On a robot's wheel drive, which rocks with the suspension, the leads of motor and brake must be tied down so that they never flex at their plugs. The place for this is the rear face of the brake, 56 mm across, where two M3 screws sit 12 mm above the axis and 20.8 mm to each side, round a 40 mm encoder; ahead of that face the brake is 29 mm long, and then comes the motor, 74 mm across. The motor's socket faces rearward, 42 mm above the axis and 60 mm ahead of the face, for an 8 mm lead, and the brake's socket faces rearward 18 mm ahead of the face, 15.8 mm above the axis and 27.3 mm toward the robot's middle, which is the opposite side on left and right drives, for a 3 mm lead; 6,000 holders are needed a year.

Two brake screws are already there, so the holder goes under their heads and needs no fastener of its own. It is 1.5 mm galvanised steel, laser cut and bent once, then tumbled so that no edge chafes a lead.

The upright is an arch with a 41 mm cut-out, which leaves the encoder 0.5 mm all round. From its top a tongue 10 mm wide runs forward over the brake, with its upper face 39 mm above the axis. The 8 mm motor lead lies on it almost in line with its socket. The tie sits about 25 mm ahead of the brake's face, which leaves 35 mm for the plug. The tongue widens to 16 mm at its tip, so the tie cannot slip off.

Two 5 mm eyes stand 15 mm to each side. The brake's lead is tied through the nearer one, and having both lets one part serve left and right drives.

The part in CadQuery (millimetres):

```python
"""Lead holder. It sits under two screws of a wheel drive's brake, with X up. The motor's lead is tied on its tongue, the brake's through an eye."""

import math
import cadquery as cq

BRAKE_BOLT_R = 24
ENCODER_D = 40
HOLDER_T, HOLDER_HALF, HOLDER_FOOT, HOLDER_EDGE, HOLDER_TOP = 1.5, 25, 8, 34.5, 39  # heights above the motor's axis
HOLDER_EYE, HOLDER_EYE_D, TONGUE_L, TONGUE_W, TONGUE_HEAD = (29, 15), 5, 33, 10, 4
CLEARANCE = {3: 3.4, 4: 4.5, 5: 5.5, 6: 6.6, 8: 9, 10: 11}  # ISO 273, medium
SIDES = (1, -1)


def polar(radius, degrees, centre=(0, 0)):
    return (centre[0] + radius * math.cos(math.radians(degrees)), centre[1] + radius * math.sin(math.radians(degrees)))


def bolt_circle(radius, count, first=0, centre=(0, 0)):
    return [polar(radius, first + 360 * k / count, centre) for k in range(count)]


def both(*points):
    """Each point on the left and on the right."""
    return [(x, side * y) for x, y in points for side in SIDES]


BRAKE_HOLES = bolt_circle(BRAKE_BOLT_R, 3, 180)


def holder_face():
    """The upright of a lead holder."""
    return (
        cq.Workplane("XY")
        .moveTo((HOLDER_FOOT + HOLDER_EDGE) / 2, 0)
        .rect(HOLDER_EDGE - HOLDER_FOOT, 2 * HOLDER_HALF)
        .extrude(HOLDER_T)
        .edges("|Z")
        .fillet(3)
        .pushPoints([(0, 0)])
        .circle(ENCODER_D / 2 + 0.5)
        .cutThruAll()
        .pushPoints(BRAKE_HOLES[1:])
        .circle(CLEARANCE[3] / 2)
        .cutThruAll()
        .pushPoints(both(HOLDER_EYE))
        .circle(HOLDER_EYE_D / 2)
        .cutThruAll()
    )


def tongue_head(tip):
    return (
        cq.Workplane(cq.Plane(origin=(heel, 0, 0), xDir=(0, 0, -1), normal=(1, 0, 0)))
        .moveTo(tip - TONGUE_HEAD / 2, 0)
        .rect(TONGUE_HEAD, TONGUE_W + 2 * 3)
        .extrude(HOLDER_T)
        .edges("|X")
        .fillet(HOLDER_T)
    )


heel = HOLDER_TOP - HOLDER_T
tongue = (
    cq.Workplane("XZ")
    .moveTo(HOLDER_EDGE, 0)
    .lineTo(heel - HOLDER_T, 0)
    .tangentArcPoint((HOLDER_T, -HOLDER_T))
    .lineTo(heel, -TONGUE_L)
    .lineTo(HOLDER_TOP, -TONGUE_L)
    .lineTo(HOLDER_TOP, -HOLDER_T)
    .tangentArcPoint((-2 * HOLDER_T, 2 * HOLDER_T))
    .lineTo(HOLDER_EDGE, HOLDER_T)
    .close()
    .extrude(TONGUE_W / 2, both=True)
)

result = holder_face().union(tongue).union(tongue_head(TONGUE_L))
```
